Torque leaves each joint of a space arm through this piece, 42 a year. Depths are behind its output face.

In front, the next link has a 100 mm bore, eight M5 screws on a 118 mm circle and two 3.03 mm holes on the same circle, 34° to either side of a midpoint between two screws. They take 3 mm pins, which are pressed into this flange and stand 3 mm proud. Behind, the output bearing's inner ring, 70 mm bore, lies at 8 to 21 mm and must be clamped. A steel plate at 21 mm brings the torque: eight M8 screws on a 40 mm circle, and two 5 mm pins on a 44 mm circle, midway between screws and 5.5 mm proud. A 25.96 mm shaft nose reaches up to 10 mm.

A fixed wall, radius 45 to 53.5 mm, rises to 5.5 mm; fixed screw heads at 57.5 mm radius reach 8.5 mm. A seal needs a 78 mm seat inside that wall. An 18 mm cable way runs through; its rubber grommet has a 22 mm collar and snaps into a 1.7 mm wall. Torque and tilting reach 484 N m, and a stop 686 N m.

Everything here is round about one axis, so the flange is turned from 7075-T6, then drilled and reamed.

The 70 mm hub is 12.96 mm long for a 13 mm bearing ring, so tightening the M8 screws nips the ring by 0.04 mm. Their heads stand in a 56 mm recess, on 18 mm of solid hub. Two blind 5.03 mm holes, 7 mm deep, take the pins, which act when a stop overcomes friction.

A groove from 39 to 54 mm radius runs over the fixed wall with 0.5 mm of clearance, as a labyrinth against dust. Its inner side seats the seal. The groove leaves the weakest ring, 5 mm thick just outside the spigot. Tilting by 686 N m gives 686,000 / (π × 50²) = 87 N/mm there; with 9 mm to the M5 circle that is 87 × 9 × 6 / 5² = 188 MPa, well inside the alloy's strength. The groove's roots have 1 mm radii.

CAD program (OpenSCAD, mm):

```openscad
// Output flange. z is the joint's axis; the output face is at z = 106, and depths behind it run toward -z.

$fn = 96;
TURNED_FN = 360;
ARC_STEPS = 16;
eps = 0.01;

FACE = 81;                        // from the origin to the face of the link that carries the joint
STACK = 25;                       // gear flange, gap and output flange between two links
FLANGE_R = 65;
TAPPED_T = 8.5;
BOLT_R = 59;                      // M5
BOLTS = 8;
DOWEL_D = 3;
DOWEL_AT = 34;
SPIGOT_R = 49.93;
SPIGOT_L = 5;
FLANGE_PIN_L = 8;
FLANGE_PIN_OUT = 3;
FLANGE_PIN_DEPTH = FLANGE_PIN_L - FLANGE_PIN_OUT + 0.6;
GRIP = 0.005;                     // on the radius of a bearing seat or a dowel's press fit
NIP = 0.04;                       // by which a clamp squeezes a ring of the output bearing; matched to each bearing
LEAD = 0.5;                       // lead-in chamfer
CLEAR_8 = 8.5;                    // clearance hole
OUT_FACE = FACE + STACK;
ROLLER_BORE_R = 35;
ROLLER_Z = [85, 98];
RETAINER_WALL_R = 53.5;
RETAINER_TOP = 100.5;
SEAL_R = [39, 45];
LABYRINTH = 0.5;
HUB_SEAT = 103;                   // the output flange is solid outside the heads of its M8 screws
HUB_BORE_R = 28;
GROMMET_WELL_R = 12.5;
SHOULDER_ROOT = 0.5;              // radii in its inner corners; the first clears the bearing's chamfer
HUB_ROOT = 1;
CUP_BORE_R = 13;
CUP_SCREW_R = 20;
CUP_PIN_R = 22;
CUP_PIN_AT = 22.5;
CUP_PIN_HOLE = 5.03;
CUP_PIN_DEPTH = 7;
SHAFT_NOSE = 96;
CABLE_BORE_R = 9;

PRESS_HOLE = DOWEL_D - 2 * GRIP;
NIP_Z = ROLLER_Z[1] - NIP;

function circle_of(count, start = 0) = [for (k = [0 : count - 1]) start + k * 360 / count];

function arc(centre, r, from, to) =
    [for (k = [0 : ARC_STEPS])
        let (a = from + k * (to - from) / ARC_STEPS)
        centre + r * [cos(a), sin(a)]];

function toward(corner, other, distance) =
    let (p = [corner[0], corner[1]], d = [other[0], other[1]] - p)
    p + distance * d / norm(d);

// The points [r, z] of a half section; a corner's third number is its chamfer.
function chamfered(corners) =
    let (n = len(corners))
    [for (i = [0 : n - 1])
        let (corner = corners[i])
        each len(corner) == 2
            ? [corner]
            : [for (other = [corners[(i + n - 1) % n], corners[(i + 1) % n]])
                  toward(corner, other, corner[2])]];

OUTPUT_FLANGE = [
    [CUP_BORE_R, ROLLER_Z[0], LEAD],
    [ROLLER_BORE_R + GRIP, ROLLER_Z[0], LEAD],
    each arc([ROLLER_BORE_R + GRIP + SHOULDER_ROOT, NIP_Z - SHOULDER_ROOT], SHOULDER_ROOT, 180, 90),
    [FLANGE_R, NIP_Z, LEAD],
    [FLANGE_R, OUT_FACE, LEAD],
    [SPIGOT_R, OUT_FACE],
    [SPIGOT_R, OUT_FACE + SPIGOT_L, LEAD],
    [HUB_BORE_R, OUT_FACE + SPIGOT_L, LEAD],
    each arc([HUB_BORE_R - HUB_ROOT, HUB_SEAT + HUB_ROOT], HUB_ROOT, 0, -90),
    [GROMMET_WELL_R, HUB_SEAT, LEAD],
    [GROMMET_WELL_R, ROLLER_Z[1]],
    [CABLE_BORE_R, ROLLER_Z[1], LEAD],
    [CABLE_BORE_R, SHAFT_NOSE + 0.3],
    [CUP_BORE_R, SHAFT_NOSE + 0.3]
];

// Groove for the retainer's wall, with a lead-in for the seal at its inner edge.
module labyrinth_groove() {
    inner = SEAL_R[0];
    outer = RETAINER_WALL_R + LABYRINTH;
    floor_z = RETAINER_TOP + LABYRINTH;
    rotate_extrude($fn = TURNED_FN)
        polygon(concat(
            [[inner - LEAD - eps, NIP_Z - eps], [outer, NIP_Z - eps]],
            arc([outer - HUB_ROOT, floor_z - HUB_ROOT], HUB_ROOT, 0, 90),
            arc([inner + HUB_ROOT, floor_z - HUB_ROOT], HUB_ROOT, 90, 180),
            [[inner, NIP_Z + LEAD]]
        ));
}

module holes(r, angles, d, bottom, top) {
    for (a = angles)
        rotate(a)
            translate([r, 0, bottom])
                cylinder(d = d, h = top - bottom);
}

difference() {
    rotate_extrude($fn = TURNED_FN)
        polygon(chamfered(OUTPUT_FLANGE));

    labyrinth_groove();

    // cup screws and pins
    holes(CUP_SCREW_R, circle_of(8), CLEAR_8, ROLLER_Z[0] - eps, HUB_SEAT + eps);
    holes(CUP_PIN_R, circle_of(2, CUP_PIN_AT), CUP_PIN_HOLE, ROLLER_Z[0] - eps, ROLLER_Z[0] + CUP_PIN_DEPTH);

    // tapped holes and dowels in the output face
    holes(BOLT_R, circle_of(BOLTS, 180 / BOLTS), 5, OUT_FACE - TAPPED_T, OUT_FACE + eps);
    holes(BOLT_R, [180 + DOWEL_AT, 180 - DOWEL_AT], PRESS_HOLE, OUT_FACE - FLANGE_PIN_DEPTH, OUT_FACE + eps);
}
```
